Close the output end of a small greased gearbox that lies inside a turning tube. The cover also locates the output shaft. Lengths run from the inner side of the output bearing.

- Ring gear: 46 mm outside, 41.5 mm bore, end face at 9 mm. Three radial countersunk holes for M3 screws lie 4.5 mm inside that face.
- Bearing 6901 (12 × 24 × 6), from 0 to 6 mm. Its outer ring stands still and must not creep.
- Rotary seal 12 × 22 × 7, outboard of the bearing.
- Output shaft: 12 mm in diameter. From 19 mm on, a wider coupling turns with it.
- The tube around the gearbox has a 48 mm bore and turns.
- Only the coupling's weight and the seal's drag load the cover; no belt force reaches it.
- Grease must stay in. 250 a year.

The loads are small and the job is to keep bearing, seal and ring gear on one axis. The cover is turned from 6061-T6, which is light and quick to machine.

A spigot 41.46 mm across and 9 mm long centres it in the ring. Behind it a 46 mm collar, 7 mm long, matches the ring's outside and clears the turning tube by 1 mm all round. The cover ends at 16 mm, 3 mm before the coupling.

The bearing pocket is 23.988 mm, slightly under size, which grips the ring while it is cold. Aluminium grows more than steel, though: 50 °C above room temperature the pocket has gained 0.014 mm on the ring, and the 0.012 mm of grip is gone. The press fit alone therefore doesn't stop creep, so the outer ring is also bonded in with retaining compound. A thin film goes on the clean ring, not in the pocket: the pocket's edge then strips the surplus off on the open side, where it is wiped away before it reaches the bearing's seal. The price is that a worn bearing is replaced together with the cover. A 20 mm shoulder, 2.5 mm long, separates the pocket from the 22 mm seat of the seal, which is pressed in from outside and can be replaced without opening the gearbox.

The three M3 threads are radial, because axial screws would need a flange and there is no room for one. They are blind, with about 2 mm of metal left before the bearing pocket, so they open no path out of it. The joint round the spigot has 0.04 mm of play, through which grease would creep to the ring's screw holes and past the collar. The whole spigot is therefore coated with anaerobic sealant before it goes into the ring, and both are wiped free of grease first. A low-strength grade lets the gearbox be opened again.

The part in OpenSCAD (millimetres):

```openscad
// Gear cover.

$fn = 96;

EDGE = 0.5;  // lead-in on turned and milled edges
OUTPUT_BEARING = [12, 24, 6];  // 6901
POCKET_GRIP = 0.012;  // gone 50 C above room temperature, so the outer ring is also bonded in
OUTPUT_POCKET = [OUTPUT_BEARING[1] - POCKET_GRIP, OUTPUT_BEARING[2]];
CASE_D = 46;
SPIGOT_D = 41.5;
SPIGOT_L = 9;
SPIGOT_PLAY = 0.04;  // filled with anaerobic sealant, which keeps the grease in
CASE_SCREWS = 3;
CASE_TAP = 5;
SPIGOT = [SPIGOT_D - SPIGOT_PLAY, SPIGOT_L];
SEAL_D = 22;
SEAL_W = 7;
FLANGE_L = 7;
SHOULDER = [20, 2.5];  // between bearing and seal
COVER_L = SPIGOT_L + FLANGE_L;
SCREW_D = 3;
PITCH = 0.5;

// The section of the turned cover, as (radius, z).
module half_section() {
    spigot_r = SPIGOT[0] / 2;
    case_r = CASE_D / 2;
    pocket_r = OUTPUT_POCKET[0] / 2;
    shoulder_r = SHOULDER[0] / 2;
    seal_r = SEAL_D / 2;
    pocket_end = OUTPUT_POCKET[1];
    seal_start = COVER_L - SEAL_W - 0.5;

    polygon([
        // outside, upward
        [spigot_r - EDGE, 0],
        [spigot_r, EDGE],
        [spigot_r, SPIGOT_L],
        [case_r - EDGE, SPIGOT_L],
        [case_r, SPIGOT_L + EDGE],
        [case_r, COVER_L - EDGE],
        [case_r - EDGE, COVER_L],
        // inside, downward
        [seal_r + EDGE, COVER_L],
        [seal_r, COVER_L - EDGE],
        [seal_r, seal_start],
        [shoulder_r + EDGE, seal_start],
        [shoulder_r, seal_start - EDGE],
        [shoulder_r, pocket_end + EDGE],
        [shoulder_r + EDGE, pocket_end],
        [pocket_r, pocket_end],
        [pocket_r, EDGE],
        [pocket_r + EDGE, 0]
    ]);
}

// A blind tapped hole that goes down from z = 0, as a tool to subtract.
module tap_hole(d, depth) {
    core = (d - PITCH) / 2;
    drilled = depth + 2 * PITCH;
    rotate_extrude()
        polygon([
            [0, 1], [d / 2, 1], [d / 2, -depth], [core, -depth],
            [core, -drilled], [0, -drilled - 0.6 * core]
        ]);
}

// Places of radial screws on that diameter, z pointing outward.
module radial(d, height) {
    for (k = [0 : CASE_SCREWS - 1])
        rotate([0, 0, k * 360 / CASE_SCREWS])
            translate([d / 2, 0, height])
                rotate([0, 90, 0])
                    children();
}

module cover() {
    difference() {
        rotate_extrude() half_section();
        radial(SPIGOT[0], SPIGOT_L / 2) tap_hole(SCREW_D, CASE_TAP);
    }
}

cover();
```
